- Lower layer of a vacuum pump head, between diaphragm and head block. Two per pump, 6,000 a year.
- Datum: chamber axis, on the crankcase deck.
- Diaphragm: clamped outside 70 mm diameter. Its stiff 40 mm hub rocks, and the rim rises 3.2 mm. It sweeps 14.6 mL; at most 1.6 mL may stay behind.
- Head block above: 87 mm square, 5 mm ducts at (16, 0) for inlet and (0, 16) for outlet. It must fit only one way round.
- Valve at each duct: 20.5 mm disc, 1 mm thick, 8 mm flap. Its 4 mm high rim is squeezed to 3 mm, 1 mm of that in the block. The inlet flap opens 1.8 mm downward.
- Four M4 screws at ±34.5 mm, 1,000 N each.
- Housing roof: 5 to 8 mm above the deck; spills must not pass its 88 mm square opening.
- Vapours: acetone, other solvents and acids.

Acetone and acids together point to PTFE. It does not flow like a moulding plastic, so the part is milled from plate.

What stays in the chamber limits the vacuum, so the ceiling follows the diaphragm. It is flat and 3.6 mm high over the hub, then curves down to the 70 mm edge. That leaves 0.4 mm over the hub's rim, less an estimated 0.1 to 0.25 mm of sag, to be tested. At 17 mm thick it keeps 9.1 mm between ceiling and valve pocket.

Each valve lies in a 21 mm recess, with a groove for its rim and a 4 mm port to the chamber. The open inlet flap would cover its port, so an 11.5 mm slot across the pocket lets gas past its edges.

A groove round the sides, 2.4 mm deep, holds a 4 mm sponge cord against the roof opening. An off-centre hole for a 3 mm pin sets the block's direction.

The model, in CadQuery:

```python
"""Intermediate plate."""

import cadquery as cq
from math import hypot

HEIGHT = 148
WALL = 3
BOTTOM = -84
TOP = BOTTOM + HEIGHT
M4_CLEAR = 4.5
HEAD = 87
HEAD_R = 5
HEAD_SCREW = 34.5
HEAD_SCREWS = [(a * HEAD_SCREW, b * HEAD_SCREW) for a in (-1, 1) for b in (-1, 1)]
WINDOW = HEAD + 1
DECK = 56  # 5 under the roof, so that the drive slides in freely and the chamber has a thick ceiling
SEAM = TOP + 9
LOWER_H = SEAM - DECK
CORD_AT = TOP - WALL + 0.4 - DECK
CORD_GROOVE_W = 4.6
CORD_GROOVE = 2.4
VALVE_AT = 16
VALVE_T = 1
RECESS_D = 21
VALVE_PORT = 4
RIM_GROOVE_W = 3
RIM_GROOVE_DEPTH = 1
POCKET_D = 12
LIFT = 1.8
BYPASS_L, BYPASS_W, BYPASS_DEPTH = 11.5, RIM_GROOVE_W, 1.5  # a slot in each pocket, which the open flap cannot cover
INLET_VALVE = (VALVE_AT, 0)
OUTLET_VALVE = (0, VALVE_AT)
PIN_PILOT = 2.8  # drilled ahead of the reamer
PIN_AT = (-38, -20)
PIN_IN = 6
PIN_TIGHT = 2.98
CHAMBER_D, HUB_D, THROW, ROD_L = 70, 40, 3, DECK
HUB_RISE = hypot(THROW, HUB_D / 2 * THROW / ROD_L)  # the hub rocks with the rod: its rim rises highest, 20 degrees from top centre
TOP_GAP = 0.4
DOME, DOME_FLAT, DOME_EDGE = round(HUB_RISE + TOP_GAP, 1), HUB_D / 2 + 1, 3


def turned(points):
    """A solid of revolution about Z from (radius, z) corners."""
    return cq.Workplane("XZ").polyline(points).close().revolve(360, (0, 0, 0), (0, 1, 0))


def drilled(d, depth):
    """What a twist drill takes away, down from z = 0."""
    return turned([(0, 0), (d / 2, 0), (d / 2, -depth), (0, -depth - 0.3 * d)])


def lift_pocket():
    """The room that a flap opens into, down from z = 0."""
    bypass = cq.Workplane().slot2D(BYPASS_L, BYPASS_W).extrude(-LIFT - BYPASS_DEPTH)
    return cq.Workplane().circle(POCKET_D / 2).extrude(-LIFT).union(bypass)


def ceiling():
    """The chamber's slope as (radius, z): the ends of two arcs that follow the web at the top of its stroke."""
    span = CHAMBER_D / 2 - DOME_FLAT
    radii = (span ** 2 + DOME ** 2) / (2 * DOME)
    share = DOME_EDGE / radii
    return (CHAMBER_D / 2 - span * share, DOME * share), (CHAMBER_D / 2, 0)


crown_end, edge_end = ceiling()
chamber = (
    cq.Workplane("XZ")
    .moveTo(0, 0)
    .lineTo(0, DOME)
    .lineTo(DOME_FLAT, DOME)
    .tangentArcPoint(crown_end, relative=False)
    .tangentArcPoint(edge_end, relative=False)
    .close()
    .revolve(360, (0, 0, 0), (0, 1, 0))
)

cord_core = (
    cq.Workplane()
    .box(HEAD - 2 * CORD_GROOVE, HEAD - 2 * CORD_GROOVE, CORD_GROOVE_W)
    .edges("|Z")
    .fillet(HEAD_R - CORD_GROOVE)
)
cord_groove = (
    cq.Workplane()
    .box(WINDOW, WINDOW, CORD_GROOVE_W)
    .cut(cord_core)
    .translate((0, 0, CORD_AT))
)

rim_grooves = (
    cq.Workplane("XY", origin=(0, 0, LOWER_H - VALVE_T))
    .pushPoints([INLET_VALVE, OUTLET_VALVE])
    .circle(RECESS_D / 2)
    .circle(RECESS_D / 2 - RIM_GROOVE_W)
    .extrude(-RIM_GROOVE_DEPTH)
)

pin_hole = drilled(PIN_PILOT, PIN_IN + 0.5).union(
    cq.Workplane().circle(PIN_TIGHT / 2).extrude(-PIN_IN)
)

result = (
    cq.Workplane()
    .box(HEAD, HEAD, LOWER_H, centered=(True, True, False))
    .edges("|Z")
    .fillet(HEAD_R)
    .faces(">Z")
    .workplane(origin=(0, 0, LOWER_H))
    .pushPoints(HEAD_SCREWS)
    .hole(M4_CLEAR)
    .cut(chamber)
    .cut(cord_groove)
    .faces(">Z")
    .workplane(origin=(0, 0, LOWER_H))
    .pushPoints([INLET_VALVE, OUTLET_VALVE])
    .cboreHole(VALVE_PORT, RECESS_D, VALVE_T)
    .cut(rim_grooves)
    .cut(lift_pocket().translate((*INLET_VALVE, LOWER_H - VALVE_T)))
    .cut(pin_hole.translate((*PIN_AT, LOWER_H)))
)
```
